This rib closes the right end of an aircraft's centre wing, where a lift boom and outer panel plug on. Measure from the 24 mm spar's axis, and inboard from the joint face. The 1 mm skins run from 130 mm ahead to 185 behind, 19 above to 18.6 below.

At spar height, two 13.96 mm boom pilots enter 15.8 deep, 31 ahead and 80 behind. The rear one sets the boom's angle and carries 340 N up or down; only a 20 mm joiner, which slides in the spar's bore, places the boom. Through the front pilot a 12 mm panel pin reaches 41.8 deep. From below, a 6 mm ball lock pin, grip 30, crosses it 32.8 deep, in two 9 x 3 mm bushes. The lower skin has a 14 mm hole there for the lock's boss.

Power sockets in 22 x 14 x 15 mm foam boots sit 63 ahead and 43 behind. A signal socket in a 13 mm boot follows the rear pilot. 120 a year.

So many seats at different depths in one thin piece suit PA12 sintered from powder. Only the rear pilot's seat needs better accuracy, so it is milled: a slot 14 mm high, 0.04 over the pilot, and 14.6 long. It sets the angle and leaves fore-and-aft placing to the joiner. At 340 N its pressure is 340 / (14 x 15.8) = 1.5 MPa. The front seat is 14.6 mm round and touches nothing.

The web is 2.4 mm thick, with a 14 mm flange for the skins' glue. A 20 mm wide block ties the rear seat to both flanges.

The lock's boss is 29.5 mm tall for a 30 mm grip, so the balls can spring out. Its upper bush stands on two ledges, as the panel pin's bore opens beneath it. The boot pockets are 15.5 mm deep.

The model, in CadQuery:

```python
"""Right end rib. X points forward, Y to the left and Z up; the spar's axis lies at x = 5, z = 6, and the joint face at y = -479.8."""

import math
import cadquery as cq

GLUE = 0.1  # bond line
WALL = 1.6  # printed walls that carry load
SKIN = 1.0
WING_EDGE = 0.9
WING_LE, WING_TE = 135, -180
ROOT_UP, ROOT_DOWN = 25, 12.6  # 12 % section
BOOM_Y, BOOM_Z, SADDLE_W, JOINT_GAP = 500, 6, 40, 0.2
CENTRE_END = BOOM_Y - SADDLE_W / 2 - JOINT_GAP
SPAR_X = 5  # spars, joiners and pins lie on the booms' level
CENTRE_SPAR_D = 24
LOCK_X = 36
LOCK_Y = 447
LOCK_TIP = 438
LOCK_BOSS = 13
LOCK_SEAT = -14
BALL_PIN_D = 6
BALL_PIN_GRIP = 30
LOCK_BUSH_D = 9
LOCK_BUSH_L = 3
REAR_PIN_X = -75
PIN_D = 12
PIN_FLOAT = 0.3
PIN_SLEEVE_D = 14
PILOT_TIP = 464
PLUG_XS = (68, -38)
PLUG_W = 16
PLUG_H = 8
SOCKET_L = 15
SOCKET_RIM, SIGNAL_D, BOOT_T, BOOT_FLOAT = 1.5, 10, 1.5, 0.5  # the sockets float in foam boots
RIB_WEB, RIB_FLANGE = 2.4, 14


def thickness(t):
    """The NACA four-digit thickness form at t of the chord, 1 at its crest."""
    return 10 * (0.2969 * math.sqrt(t) - 0.126 * t - 0.3516 * t ** 2 + 0.2843 * t ** 3 - 0.1036 * t ** 4)


def flank(le, te, height, edge, wall, t):
    """The point at t of the chord on one face of an aerofoil, or on the surface that lies wall inside it."""
    if t == 0:
        return le - wall, 0
    rise = lambda u: (height - 0.3 * edge) * thickness(u) + edge * u
    slope = (rise(t) - rise(t * 0.999)) / (0.001 * t * (le - te))
    high = rise(t) - wall * (math.hypot(1, slope) - slope * (1 - t))
    return le - wall - (le - wall - te) * t, max(high, 0.6 * rise(t)) if t < 0.25 else high


def beside(y):
    """The plane at y; a sketch on it is in x and z, and extrudes to the right (-y)."""
    return cq.Workplane("XZ", origin=(0, y, 0))


def aerofoil(y, wall):
    """The centre section's outline at y, wall inside its surface."""
    at = lambda height, t: flank(WING_LE, WING_TE, height, WING_EDGE, wall, t)
    reach = 1
    while sum(at(h, reach)[1] for h in (ROOT_UP, ROOT_DOWN)) < 1.2:
        reach -= 0.002
    steps = [reach * (k / 14) ** 2 for k in range(15)]
    upper = [at(ROOT_UP, t) for t in steps]
    lower = [(x, -h) for x, h in (at(ROOT_DOWN, t) for t in steps)]
    knots = [float(k) for k in range(15)]
    return (
        beside(y)
        .spline(upper, parameters=knots)
        .lineTo(*lower[-1])
        .spline(lower, parameters=knots)
        .wire()
        .val()
    )


def centre_form(y0, y1, wall):
    return cq.Workplane(obj=cq.Solid.makeLoft([aerofoil(y0, wall), aerofoil(y1, wall)], True))


LOCK_TOP, BOOT_W, BOOT_H = LOCK_SEAT + BALL_PIN_GRIP - 0.5, PLUG_W + 2 * (SOCKET_RIM + BOOT_T), PLUG_H + 2 * (SOCKET_RIM + BOOT_T)
LOCK_BUSH_ZS, PILOT_DEPTH = (LOCK_SEAT, LOCK_TOP - LOCK_BUSH_L), CENTRE_END - PILOT_TIP + BOOT_FLOAT


def lock_bar(d, z0, z1):
    return cq.Workplane("XY", origin=(LOCK_X, LOCK_Y, z0)).circle(d / 2).extrude(z1 - z0)


def round_bar(x, r, depth):
    """A round bar on the booms' level, from the joint face inwards."""
    return beside(CENTRE_END).center(x, BOOM_Z).circle(r).extrude(depth)


def plug_blocks(w, h, r, depth):
    """A rounded block at each plug, from the joint face inwards."""
    return (
        beside(CENTRE_END)
        .pushPoints([(x, BOOM_Z) for x in PLUG_XS])
        .rect(w, h)
        .extrude(depth)
        .edges("|Y")
        .fillet(r)
    )


def make_left_end_rib():
    """Closes the centre section. It takes the boom's two pilots, the wing lock, and the sockets in their boots."""
    face, pocket, lock_way = CENTRE_END, SOCKET_L + BOOT_FLOAT, BALL_PIN_D + 0.4
    boss_l = face - LOCK_TIP + 1

    piece = centre_form(face - RIB_FLANGE, face, SKIN + GLUE)
    piece = piece.cut(centre_form(face - RIB_FLANGE - 1, face - RIB_WEB, SKIN + GLUE + WALL))

    bridge = beside(face).center((SPAR_X + LOCK_X) / 2, BOOM_Z).rect(LOCK_X - SPAR_X, 5).extrude(boss_l)
    # ties the rear pilot's slot to both flanges
    tie = beside(face).center(REAR_PIN_X, BOOM_Z - 1).rect(PIN_SLEEVE_D + 6, 30).extrude(RIB_FLANGE)
    piece = (
        piece
        .union(round_bar(SPAR_X, CENTRE_SPAR_D / 2 + 2.5, boss_l))
        .union(round_bar(LOCK_X, PIN_SLEEVE_D / 2 + 2.4, boss_l))
        .union(bridge)
        .union(round_bar(REAR_PIN_X, PIN_SLEEVE_D / 2 + 1.4, face - PILOT_TIP + pocket + WALL))
        .union(tie)
        .union(plug_blocks(BOOT_W + 2 * WALL, BOOT_H + 2 * WALL, 4.5 + WALL, pocket + WALL))
        .intersect(centre_form(LOCK_TIP - 5, face + 1, SKIN + GLUE))
        .union(lock_bar(LOCK_BOSS, LOCK_SEAT, LOCK_TOP))
    )

    piece = (
        piece
        .cut(round_bar(SPAR_X, CENTRE_SPAR_D / 2 + GLUE, 60))
        .cut(round_bar(LOCK_X, PIN_D / 2 + PIN_FLOAT, 60))
        .cut(round_bar(REAR_PIN_X, 3, 60))
        .cut(plug_blocks(PLUG_W - 2, PLUG_H - 1, 3, 60))
        .cut(plug_blocks(BOOT_W + GLUE, BOOT_H + GLUE, 4.5, pocket))
        .cut(round_bar(REAR_PIN_X, (SIGNAL_D + 2 * BOOT_T + GLUE) / 2, face - PILOT_TIP + pocket))
    )

    # milled: the joiner places the boom, and this slot sets its angle
    slot = beside(face).center(REAR_PIN_X, BOOM_Z).slot2D(PIN_SLEEVE_D + 2 * PIN_FLOAT, PIN_SLEEVE_D).extrude(PILOT_DEPTH)
    piece = piece.cut(slot).cut(round_bar(LOCK_X, PIN_SLEEVE_D / 2 + PIN_FLOAT, PILOT_DEPTH))
    for x in (LOCK_X, REAR_PIN_X):  # lead-ins
        cone = cq.Solid.makeCone(
            PIN_SLEEVE_D / 2 + 0.9, PIN_SLEEVE_D / 2 - 0.1, 1, cq.Vector(x, face, BOOM_Z), cq.Vector(0, -1, 0)
        )
        piece = piece.cut(cq.Workplane(obj=cone))

    piece = piece.cut(lock_bar(lock_way, LOCK_SEAT, LOCK_TOP))
    for z in LOCK_BUSH_ZS:
        piece = piece.cut(lock_bar(LOCK_BUSH_D + GLUE, z, z + LOCK_BUSH_L))
    # the upper bush stands on two ledges; between them its seat opens into the panel pin's bore
    opening = (
        cq.Workplane("XY", origin=(LOCK_X, LOCK_Y, BOOM_Z))
        .rect(lock_way, LOCK_BOSS)
        .extrude(LOCK_TOP - BOOM_Z)
        .intersect(lock_bar(LOCK_BUSH_D + GLUE, BOOM_Z, LOCK_TOP))
    )
    return piece.cut(opening)


result = make_left_end_rib().mirror("XZ")
```
